- End segment of a prosthetic finger, 16 mm from its joint to the tip; visible, white.
- Datum: joint axis and middle plane; x to the tip, z to the back of the finger.
- The segment before it is 13.8 mm wide and 13.4 mm high. Its two ears have a radius of 4.2 mm and stand 7.3 mm apart. A 2 mm joint pin turns in this part.
- A 2 mm thick rubber stop is glued to the back of that segment, at x −2.1 to −0.1 and from z 4.25 up. It arches over the tongue, with an opening 7.3 mm wide that reaches up to z 6.25, and this part's rear face meets it when the finger is straight.
- A 1.2 mm thick curl link, centred 1.25 mm off the middle plane toward +y, works a fixed 2 mm pin at x −2.8, z 2.8.
- A steel cheek, 1.2 mm thick, shares both pins. It lies 2.1 to 3.3 mm off the middle plane on the same side, and its tail (to x 8, z −1 to 3) is bonded in.
- A folded rubber pad sits under the tip and its end: its fold lies at x 12.5, z −4.1 and turns by 65°.
- Motion: straight to 90° closed.
- The link pushes with up to 160 N in a fist.
- 720 a year.

Outside this is a smooth, domed fingertip; inside it is half a hinge. PA12 printed from powder makes both at once. It is then smoothed and painted, and its pin holes are reamed.

The tongue is 6.8 mm wide, which leaves 0.25 mm to each ear. On one side it holds a pocket for the steel cheek; next to that runs a 1.6 mm slot for the link. The remaining nylon cheek is 3.85 mm thick. It can't do without the steel: alone it would hold the pin overhung, with the link 2.725 mm from its middle, and its edge would see 160 / (3.85 × 2) × (1 + 6 × 2.725 / 3.85) = 109 MPa, where PA12 bears about 48. With the steel beyond the link, the nylon takes only a third of the push, 56 N, which is 7 MPa. So the finger must never run without its steel cheek.

The joint hole is 2.05 mm, for running; the link's pin is held tight. The palm side is cut away at about 45°, so the finger can close. Two flats form the pad's seat. They run out at both ends, so the rubber stands proud and touches before the paint does.

CAD program (CadQuery, mm):

```python
"""Fingertip."""

import math
import cadquery as cq

PLAY = 0.25  # between printed faces that move
SEAT = 0.1  # round a bought part in a printed pocket, and for a bond line
RUN = 0.05
TIGHT = 0.02  # a pressed pin's hole in nylon is reamed to the pin's size, and printed this much under it
LEAD_IN = 0.3  # the chamfer where a pin enters is 0.1 more than this
PIN = 2
TIP = 16
LAST = (13.8, 13.4)  # width, height at the last joint
FULLNESS = 2.7
LINK_T, LINK_LANE, DIGIT_LANE = 1.2, 2.55, 1.3  # lanes count from the middle of the finger's drive, so the link runs 1.25 off this part's middle plane
LINK_RADIUS = 4
LINK_ANGLE = 135
TONGUE_HALF, TONGUE_EYE, EAR, LOBE = 3.4, 2.7, 4.2, 6.1
TONGUE_TAIL = 8
TAIL_Z = (-1, 3)
PULP_LEAN = 65
PULP_BACK = 3.5


def polar(radius, angle, about=(0, 0)):
    return about[0] + radius * math.cos(math.radians(angle)), about[1] + radius * math.sin(math.radians(angle))


def both(half, about=0):
    return about - half, about + half


def side(y):
    """The workplane for x and z at this y; what is drawn on it is extruded toward -y."""
    return cq.Workplane("XZ", origin=(0, y, 0))


def prism(points, start, end):
    """A polygon in x and z, from y = start down to y = end."""
    return side(start).polyline(points).close().extrude(start - end)


def disc(radius, start, end, centre=(0, 0)):
    return side(start).center(*centre).circle(radius).extrude(start - end)


def lead_in(d, xz, y):
    """The chamfer of a cross hole in the face at y."""
    way = math.copysign(1, y)
    return cq.Solid.makeCone(d / 2 - 0.1, d / 2 + 0.7, 0.8, cq.Vector(xz[0], y - way * (LEAD_IN + 0.2), xz[1]), cq.Vector(0, way, 0))


def section(x, half_width, half_height):
    """The outline across x, between an ellipse and a rectangle."""
    edges, spans = [], 10
    for high in (half_height, -half_height):
        fine = []
        for k in range(401):
            c, s = math.cos(k * math.pi / 400), math.sin(k * math.pi / 400)
            fine.append((x, half_width * math.copysign(abs(c) ** (2 / FULLNESS), c), high * abs(s) ** (2 / FULLNESS) if 0 < k < 400 else 0))
        run = [0]
        for a, b in zip(fine, fine[1:]):
            run.append(run[-1] + math.dist(a, b))
        # points at even steps along the curve
        points, i = [fine[0]], 0
        for k in range(1, spans):
            s = run[-1] * k / spans
            while run[i + 1] <= s:
                i += 1
            t = (s - run[i]) / (run[i + 1] - run[i])
            points.append(tuple(a + (b - a) * t for a, b in zip(fine[i], fine[i + 1])))
        points.append(fine[-1])
        rise = math.copysign(run[-1] / spans, high)
        edges.append(cq.Edge.makeSpline(
            [cq.Vector(*p) for p in points],
            tangents=[cq.Vector(0, 0, rise), cq.Vector(0, 0, -rise)],
            parameters=list(range(spans + 1)),
            scale=False,
        ))
    return cq.Wire.assembleEdges(edges)


def dome(row, depth):
    """Rows that close the far end over depth."""
    x, half_width, half_height = row
    return [(x - depth * (1 - math.sqrt(1 - f * f)), half_width * f, half_height * f) for f in (1, 0.98, 0.92, 0.82, 0.7, 0.55, 0.4, 0.25, 0.12)]


def even(rows, count):
    """Rows at even steps, on curves that pass through the given ones and never overshoot them."""
    steps = [math.hypot(b[0] - a[0], max(abs(v - u) for u, v in zip(a[1:], b[1:]))) for a, b in zip(rows, rows[1:])]
    rates = [[(v - u) / h for u, v in zip(a, b)] for a, b, h in zip(rows, rows[1:], steps)]
    slopes = [rates[0], *([2 * p * q / (p + q) if p * q > 0 else 0 for p, q in zip(a, b)] for a, b in zip(rates, rates[1:])), rates[-1]]
    out = []
    for i in range(count):
        s, k = i * sum(steps) / (count - 1), 0
        while k < len(steps) - 1 and s > steps[k]:
            s, k = s - steps[k], k + 1
        t, h = s / steps[k], steps[k]
        out.append([(1 + 2 * t) * (1 - t) ** 2 * a + t * (1 - t) ** 2 * h * p + t * t * (3 - 2 * t) * b + t * t * (t - 1) * h * q for a, b, p, q in zip(rows[k], rows[k + 1], slopes[k], slopes[k + 1])])
    return out


PUSHED = polar(LINK_RADIUS, LINK_ANGLE)
LINK_SLOT = both(LINK_T / 2 + 0.2, LINK_LANE - DIGIT_LANE)

# A smooth solid along x, with a dome at the far end
width, height = LAST[0] / 2, LAST[1] / 2
rows = [(-7, width, height), (1, width, height), *dome((TIP, width * 0.92, height * 0.8), 6.5)]
part = cq.Workplane(obj=cq.Solid.makeLoft([section(*r) for r in even(rows, 16)]))

# The tongue, between the ears of the segment before it
for start, end in ((12, TONGUE_HALF), (-TONGUE_HALF, -12)):
    cheek = prism([(0.1, 12), (-12, 12), (-12, -14), (15, -14), (0.1, 0.3)], start, end)
    part = part.cut(cheek.union(disc(EAR + PLAY, start, end)))

lobe = (
    side(TONGUE_HALF)
    .lineTo(*polar(LOBE, 80))
    .threePointArc(polar(LOBE, 126), polar(LOBE, 172))
    .close()
    .extrude(2 * TONGUE_HALF)
)
tongue = (
    prism([(0.1, 12), (-12, 12), (-12, -14), (12, -14), (5.5, -5.5), polar(5.2, -22), (0.1, 0)], TONGUE_HALF, -TONGUE_HALF)
    .cut(lobe)
    .cut(disc(TONGUE_EYE, TONGUE_HALF, -TONGUE_HALF))
)
part = part.cut(tongue)

# Beyond the link's slot its cheek is the steel one, which is bonded in
end, low, high = TONGUE_TAIL + SEAT, TAIL_Z[0] - SEAT, TAIL_Z[1] + SEAT
pocket = [(-12, 12), (0.1, 12), (0.1, high + 1.2), (TONGUE_EYE, high), (end, high), (end, low), (5, low), (5, -14), (-12, -14)]
part = part.cut(prism(pocket, TONGUE_HALF, LINK_SLOT[1]))

# Holes that are reamed to d; the pins enter by the face at y = -TONGUE_HALF
for d, xz in ((PIN + RUN, (0, 0)), (PIN, PUSHED)):
    part = part.cut(disc((d - TIGHT) / 2, 20, -20, xz)).cut(cq.Workplane(obj=lead_in(d, xz, -TONGUE_HALF)))

link_slot = [(-8, -12), (2, -12), (2, 0), (0, 5.6), (0, 12), (-8, 12)]
part = part.cut(prism(link_slot, LINK_SLOT[1], LINK_SLOT[0]))

# The edge of the tip that its pad is folded over
edge = (TIP - PULP_BACK, 2.6 - LAST[1] / 2)
roof = [polar(12, 180, edge), edge, polar(12, PULP_LEAN, edge)]
thick = 6 / math.cos(math.radians(PULP_LEAN / 2))
pulp = roof + [polar(thick, PULP_LEAN / 2 - 90, p) for p in roof[::-1]]
part = part.cut(prism(pulp, 10, -10))  # the seat runs out at both ends, so the pad stands proud

result = part
```
